A toothed drive belt runs up the outside of a conveyor's side plate, and hands must be kept out of it. Design its cover; 20 a year, wiped-down food hall.

Datum: the gearmotor's shaft, on the plate's outer face. Seen from outside, facing the plate, the belt runs from there up to the left at 46° from horizontal. Its pulley is 58 mm over the flanges and reaches 47 mm out from the plate; the motor can shift 4 mm along the belt. A vertical wall stands 217 mm to the left of the shaft. The belt goes on through a slot in it, and behind the wall other guards take over. An upright leg of the conveyor's stand passes in front of the belt, 139 mm out from the plate and 90 to 150 mm to the left of the shaft. Two M6 spacers, 60 mm long, stand on the plate on the belt's line, 95 and 254 mm from the shaft. The cover has to come off from outside the wall with only its own screws undone.

It is a tray of 2 mm 304, laser-cut and folded: light enough for two screws, and no paint near food. It is 90 mm wide outside, so the pulley has 14 mm of room on each side. It has as much at the lower end, which covers the motor's shift. The front rests on the spacers, 60 mm from the plate and 13 clear of the pulley.

The side walls stop 4 mm short of the plate. That is too narrow for a fingertip to reach the belt, and the cover doesn't scrape when it is lifted off.

The lower end is closed by a wall. The upper end is open, because the belt passes on through the slot, and the front is cut at a slant to follow the upright wall. One side, the upper, is therefore about 90 mm longer than the other, and the edge stays 2 to 6 mm short of the wall. The last 5 mm of the long side are there to keep fingertips out, and the front's slant is cut to meet them. Without them the gap at that end would be 7 mm at its narrowest with the belt 16 mm behind it, where a slot of 6 to 8 mm asks for 20 (ISO 13857). With them it is under 4 mm.

Nothing hooks behind the wall, so the cover comes off after two M6 screws. It is lifted 62 mm straight out, which clears the spacers and stays 15 mm short of the stand's leg, and then slides 130 mm to the right, past the leg.

The part in build123d (millimetres):

```python
"""Cover of the drive belt. Its upper end is open, and cut along the wall. The origin is on the shaft's axis, 62 mm out from the plate;
X runs up along the belt, and Y down toward the wall."""

import math
from build123d import *

X, Y, Z = Vector(1, 0, 0), Vector(0, 1, 0), Vector(0, 0, 1)
SIDES = (-1, 1)
CUT = Mode.SUBTRACT
CLEAR = {3: 3.4, 4: 4.5, 5: 5.5, 6: 6.6, 8: 9, 10: 11, 12: 13.5}  # ISO 273 clearance holes
END_PANE_X = 1845
FEED_TOP = 1060
FEED_BELT_T = 2
ROLLER_D = 50
ROLLER_Z = FEED_TOP - FEED_BELT_T - ROLLER_D / 2
FEED_BELTS = ((-3210, -2820), (-2755, -1620))  # tail and head of each belt
FEED_MOTORS = (((-2825, 655), 20, (120, 130, 120)), ((-2065, 570), -35, (190, 160, 135)))  # output, tilt, (gearbox, motor's diameter and length)
SHROUD_END = -END_PANE_X - 6  # a plane 3 mm short of the wall, from which the cover's upper end is measured
SHROUD_W, SHROUD_D, SHROUD_T, SHROUD_AT, SHROUD_GAP = 90, 62, 2, 95, 4  # covers of the drive belts
SHROUD_EXTRA = 5  # the long side reaches so much further, which keeps fingertips out between its end and the wall


def boss(diameter, starts, way, length, mode=Mode.ADD):
    """Round bosses that run from each start along way."""
    add([Solid.make_cylinder(diameter / 2, length, Plane(start, z_dir=way)) for start in starts], mode=mode)


def drill(diameter, starts, way, depth):
    boss(diameter, starts, way, depth, CUT)


def plate(outline, thickness, plane=Plane.XY, mode=Mode.ADD):
    """Extrudes a polygon along the plane's normal; a third number at a corner is its radius."""
    face = Face(Wire.make_polygon([(p[0], p[1], 0) for p in outline]))
    for x, y, radius in (p for p in outline if len(p) > 2):
        face = face.fillet_2d(radius, [face.vertices().sort_by_distance((x, y, 0))[0]])
    extrude(plane * face, thickness, dir=plane.z_dir, mode=mode)


def flange(root, angle, t, span, outline, radius=None):
    """A bend and its flat on the edge of a sheet. root lies on the sheet's underside where the bend starts, x along the edge and
    y outward; a positive angle folds toward its normal. Gives the plane of the new flat."""
    radius = radius or t
    axis = Axis(root.from_local_coords((0, 0, t + radius if angle > 0 else -radius)), root.x_dir * math.copysign(1, angle))
    if abs(angle) > 0.01:
        edge = Face(Wire.make_polygon([root.from_local_coords(p) for p in ((span[0], 0, 0), (span[1], 0, 0), (span[1], 0, t), (span[0], 0, t))]))
        revolve(edge, axis, abs(angle))
    flat = Plane(axis.position + (root.origin - axis.position).rotate(Axis((0, 0, 0), axis.direction), abs(angle)),
                 root.x_dir, root.z_dir.rotate(Axis((0, 0, 0), axis.direction), abs(angle)))
    plate(outline, t, flat)
    return flat


def feed_span(k):
    return math.dist(FEED_MOTORS[k][0], (FEED_BELTS[k][1], ROLLER_Z))


def drive_way(k):
    return (Vector(FEED_BELTS[k][1], ROLLER_Z) - Vector(FEED_MOTORS[k][0])).normalized()


def shroud_reach(k):
    """From the gearmotor's shaft along the belt to its other pulley, or to SHROUD_END if that comes first."""
    return min(feed_span(k), (SHROUD_END - FEED_MOTORS[k][0][0]) / drive_way(k).X)


def shroud(k, ends):
    """A tray over a drive belt, along X from the gearmotor; its outer face is on z = 0, and its two long walls, at -Y and +Y, reach to ends."""
    back = 2 * SHROUD_T
    start, half, wall = back - SHROUD_W / 2, SHROUD_W / 2 - back, SHROUD_D - SHROUD_GAP - back
    with BuildPart() as cover:
        plate([(start, -half), (ends[0], -half), (ends[1], half), (start, half)], SHROUD_T, Plane.XY.offset(-SHROUD_T))
        for s, end in zip(SIDES, ends):
            flange(Plane((0, s * half, -SHROUD_T), s * X, Z), -90, SHROUD_T, (s * start, s * end), [(s * start, 0), (s * end, 0), (s * end, wall), (s * start, wall)])
        for x, way in ((start, Y), (ends[0], -Y))[:2 - k]:
            flange(Plane((x, 0, -SHROUD_T), way, Z), -90, SHROUD_T, (-half, half), [(-half, 0), (half, 0), (half, wall), (-half, wall)])
        drill(CLEAR[6], [(SHROUD_AT, 0, 0), (shroud_reach(k) - 55, 0, 0)], -Z, SHROUD_T)
    return cover.part


way, half = drive_way(1), SHROUD_W / 2 - 2 * SHROUD_T

result = shroud(1, [shroud_reach(1) - s * half * way.Y / way.X - 2 * SHROUD_T + SHROUD_EXTRA * (s < 0) for s in SIDES])
```
